At the tip of a handling arm, users may swap the suction head for another tool. They should find a clean, repeatable face that stays on the arm when the tool comes off.

Measured from the face's centre, in mm:
- Arm side: a block 84 wide and 100 high, with M10 threads at 17 to either side, 27 up and down; M8 threads at 28 to either side; and a 10 mm pilot pin in the centre that also enters the tool.
- Tool side: a flat disc of 124 diameter, held by four M10 screws that pass through into the block.
- A 6 x 24 pin stands upright in the top edge, half of it showing.
- Load: 70 Nm from bag and head, plus 300 N on a grip 0.24 m to one side.
- Bare hands, indoor air, tools changed often. 40 a year.

Tools are changed against this face, and paint would wear off and spoil the fit. So the flange is zinc-plated S235, laser-cut, with its holes drilled in a jig. The centre hole and both pin holes are drilled under size and reamed after plating, as a drill can't hold their fits and zinc would narrow them.

Laser-cut steel can cut bare hands, so both edges of the rim are broken by 0.3 mm x 45° before plating.

At 124 mm it matches the tool's disc. The four 11 mm holes let the M10 screws run through into the arm's block, so the load doesn't depend on threads in the flange. The centre hole is 10.02 mm: the pilot pin centres the tool, and the screws clamp it.

A second pin, 6 x 20, fixes the angle. The screws have 0.5 mm of play all round, 31.9 mm from the centre, so with the pilot alone a tool could go on turned by 0.9° either way, which is nearly 4 mm at the grip. The second pin is pressed in 45 mm below the centre, flush with the arm's side, and stands 7.3 mm out of the face. Each tool's designer is asked for an upright slot through the disc to take it, 6.05 mm wide, 8 mm high and free of paint. That holds the angle within 0.05° either way, or 0.2 mm at the grip.

Two M8 countersunk screws keep the flange on the arm while the tool is off. Their 18.4 mm countersinks let the heads sit just below the face, clear of the tool.

The 12.7 mm thickness gives those heads depth, and leaves 3.35 mm of steel on each side of the 6 mm pin hole in the edge.

The model, in FreeCAD:

```python
"""Tool flange. The arm's tool face: four M10 on 34 x 54, about a 10 mm pilot, and a 6 mm pin for the angle.

Drawn lying flat: y is up on the arm, z points toward the tool, and the origin is the centre of the side that lies on the arm's block.
"""

import FreeCAD as App
import Part
from FreeCAD import Vector

THICK = 12.7
CLEAR = {3: 3.4, 4: 4.5, 5: 5.5, 6: 6.6, 8: 9, 10: 11, 12: 13.5, 16: 17.5, 20: 22}  # ISO 273 clearance holes
DOWEL = 10
FLANGE_D = 124
FLANGE_PEG, PEG_IN = (6, 24), 12  # stands on the flange's crown
TOOL_SCREWS = [(y, z) for y in (-17, 17) for z in (-27, 27)]
FLANGE_SCREWS, FLANGE_SINK = [(-28, 0), (28, 0)], 18.4
ANGLE_PIN, ANGLE_PIN_AT = (6, 20), (0, -45)  # pressed in flush with the arm's side; it fixes the tool's angle
EDGE_BREAK = 0.3  # x 45 deg, on the laser-cut rim, which bare hands meet
TO_NEAR = Vector(0, -1, 0)


def pierce(shape, points, d):
    """Round holes through the plate."""
    return shape.cut([Part.makeCylinder(d / 2, THICK + 2, Vector(x, y, -1)) for x, y in points])


def bore(shape, points, way, d, depth):
    """A blind hole from each point along way; the cutter starts 1 mm outside."""
    return shape.cut([Part.makeCylinder(d / 2, depth + 1, p - way, way) for p in points])


flange = Part.makeCylinder(FLANGE_D / 2, THICK)
flange = flange.makeChamfer(EDGE_BREAK, [e for e in flange.Edges if isinstance(e.Curve, Part.Circle)])
flange = pierce(flange, TOOL_SCREWS, CLEAR[10])
flange = pierce(flange, [(0, 0)], DOWEL + 0.02)
flange = pierce(flange, [ANGLE_PIN_AT], ANGLE_PIN[0])

flange = pierce(flange, FLANGE_SCREWS, CLEAR[8])
sink = FLANGE_SINK / 2  # at 90 deg the cone is as deep as its radius
flange = flange.cut([Part.makeCone(0, sink, sink, Vector(x, y, THICK - sink)) for x, y in FLANGE_SCREWS])

flange = bore(flange, [Vector(0, FLANGE_D / 2, THICK / 2)], TO_NEAR, FLANGE_PEG[0], PEG_IN + 2)

result = flange
Part.show(result)
```
